All site cables of a battery cabinet come up through one plate at the front of its floor: a mains cable in an M32 gland, with a nut 41 mm across flats, and two meter cables and an earth conductor in M20 glands, with nuts of 26. Taking the plate's middle as datum, x to the right and y back, it rests on a ledge round a window 670 mm wide that begins at y -73, held by 5.5 mm screws at x ±345, y 0; frame rails limit it at x ±356 and y -83, the next floor plate starts at y 81.5, and one foot of the earth bar's support is screwed on at x 270, y 8. The mains terminals lie to the left, the room under the floor is dusty and wet (IP55), so the seams round the plate are filled with non-setting sealant, and 100 plates are needed a year.

Four sealed cable entries and one foot of the earth bar have to share a plate that spans 670 mm. I laser-cut it from 1.5 mm DC01 steel, fold it and powder-coat it. The sheet is thin enough for the glands: an M20 thread 8 mm long keeps 6.5 mm for its 6 mm nut.

The plate is 708 x 162 mm and has an upturned lip of 15 mm along both long edges. The ledge carries its front edge and its ends; flat, its free back edge would sag about 1 mm under its own weight, before any cable pulls on it.

The mains hole, 32.3 mm, is at x -135, on the side of its terminals. The M20 holes, 20.3 mm, are at x -30, 5 and 150, the last nearest the earth bar. The closest two are 35 mm apart; their nuts measure 30 over the corners, so they can turn freely.

A 4.4 mm pilot hole takes the screw of the earth bar's support, and two 6.5 mm holes hold the plate.

The model, in OpenSCAD:

```openscad
// Gland plate.

$fn = 96;

BAY_W = 800;
BAY_D = 600;
SHEET = 1.5;  // frame sections and panels
POST_W = 44;
POST_D = 55;
OPENING_W = BAY_W - 2 * POST_W;
PILOT = 4.4;  // for tapping screws of 5.5
CLEAR = 6.5;
FLOOR_W = OPENING_W - 4;
FLOOR_D = BAY_D - 2 * POST_D - 4;
FLOOR_LIP = 15;
GLAND_PLATE_D = FLOOR_D / 3;
GLAND_PLATE_Y = (GLAND_PLATE_D - FLOOR_D) / 2;
FLOOR_SCREW_X = 345;
GLAND_Y = BAY_D / 2 + GLAND_PLATE_Y;
MAINS_GLAND_X = -135;
SMALL_GLAND_XS = [-30, 5, 150];
MAINS_GLAND_THREAD = 32;  // M32 x 1.5
SMALL_GLAND_THREAD = 20;  // M20 x 1.5
GLAND_PLAY = 0.3;
EARTH_X = 270;
EARTH_Y = 320;
SUPPORT_SPAN = 316;
SUPPORT_SCREW = 16;
eps = 0.01;

function span(size, middle = 0) = [middle - size / 2, middle + size / 2];

function grid(us, vs) = [for (u = us, v = vs) [u, v]];

FLOOR_SCREWS = grid(span(2 * FLOOR_SCREW_X), [0]);
EARTH_FEET = span(SUPPORT_SPAN + 2 * SUPPORT_SCREW);

module holes(points, d, depth) {
    for (p = points)
        translate([p[0], p[1], -eps])
            cylinder(d = d, h = depth + 2 * eps);
}

// Rectangle with its two lower corners rounded.
module trough(width, bottom, top, r) {
    hull() {
        for (x = span(width - 2 * r))
            translate([x, bottom + r])
                circle(r);
        translate([-width / 2, bottom + r])
            square([width, top - bottom - r]);
    }
}

// Section of a U of that outside width, bent at an inside radius of one thickness.
module channel(width, tip, t) {
    difference() {
        trough(width, 0, tip, 2 * t);
        trough(width - 2 * t, t, tip + 1, t);
    }
}

// With a lip along both long edges.
module floor_plate(depth) {
    difference() {
        rotate([90, 0, 90])
            linear_extrude(FLOOR_W, center = true)
                channel(depth, FLOOR_LIP, SHEET);
        holes(FLOOR_SCREWS, CLEAR, SHEET);
    }
}

difference() {
    floor_plate(GLAND_PLATE_D);
    holes([[MAINS_GLAND_X, 0]], MAINS_GLAND_THREAD + GLAND_PLAY, SHEET);  // gland hole M32
    holes(grid(SMALL_GLAND_XS, [0]), SMALL_GLAND_THREAD + GLAND_PLAY, SHEET);  // gland holes M20
    holes([[EARTH_X, EARTH_Y + EARTH_FEET[0] - GLAND_Y]], PILOT, SHEET);
}
```
